- Shields the chromed rod of an air cylinder from knocks and dirt where it leaves the front cap.
- Datum: the cap's front face. A round nose, 59.8 mm across, stands 20 mm out from it. It has three M5 threads, 120° apart, 6.5 mm from the face.
- The rod is 40 mm across and slides 124 mm. A 36 mm nut, 12 mm thick, sits on it against the eye; it must be free to enter the guard if the eye is set further in.
- With the rod drawn in, the broad eye on its end stops 212 mm from the cap's face. The guard must not touch it.
- Around the nose there is room up to 150 mm across, but a 4 mm vent in the cap's face, 70 mm from the rod's axis, must stay open: the cylinder breathes through it.
- It must not scratch the rod if it is knocked against it.
- Load: knocks only. Indoors, two shifts.
- 150 a year.

A sleeve beside a chromed rod should be softer than the chrome, so this one is acetal: tough, and harmless if it is pushed against the rod. It is turned from tube and drilled. At 150 a year a mould would not pay.

The bore is 60 mm and slips over the 59.8 mm nose. It leaves 10 mm round the rod, and lets the 36 mm nut, about 42 mm over its corners, pass inside if the eye is set further in. The outside is 70 mm, for a 5 mm wall.

The length is 200 mm. With the rod drawn in, the guard covers nearly all of it and stops 12 mm short of the eye. With the rod out, the last 124 mm or so stay bare; a fixed sleeve can't do better.

Three 5.5 mm holes, 6.5 mm from the end, take M5 screws into the nose. The free end has a 2 mm chamfer outside.

CAD program (FreeCAD, mm):

```python
"""Rod guard."""

import FreeCAD as App
import Part
from FreeCAD import Vector

GUARD_D = 70
GUARD_L = 200
NOSE_D = 60
GUARD_SCREW_Z = 6.5


def guard_screws(z):
    holes = []
    for k in range(3):
        direction = App.Rotation(Vector(0, 0, 1), 60 + 360 * k / 3).multVec(Vector(1, 0, 0))
        holes.append(Part.makeCylinder(5.5 / 2, GUARD_D, Vector(0, 0, z + GUARD_SCREW_Z), direction))
    return holes


part = Part.makeCylinder(GUARD_D / 2, GUARD_L)
top_edges = [e for e in part.Edges if abs(e.CenterOfMass.z - GUARD_L) < 1e-4]
part = part.makeChamfer(2, top_edges)
part = part.cut(Part.makeCylinder(NOSE_D / 2, GUARD_L))
for hole in guard_screws(0):
    part = part.cut(hole)

result = part
Part.show(result)
```
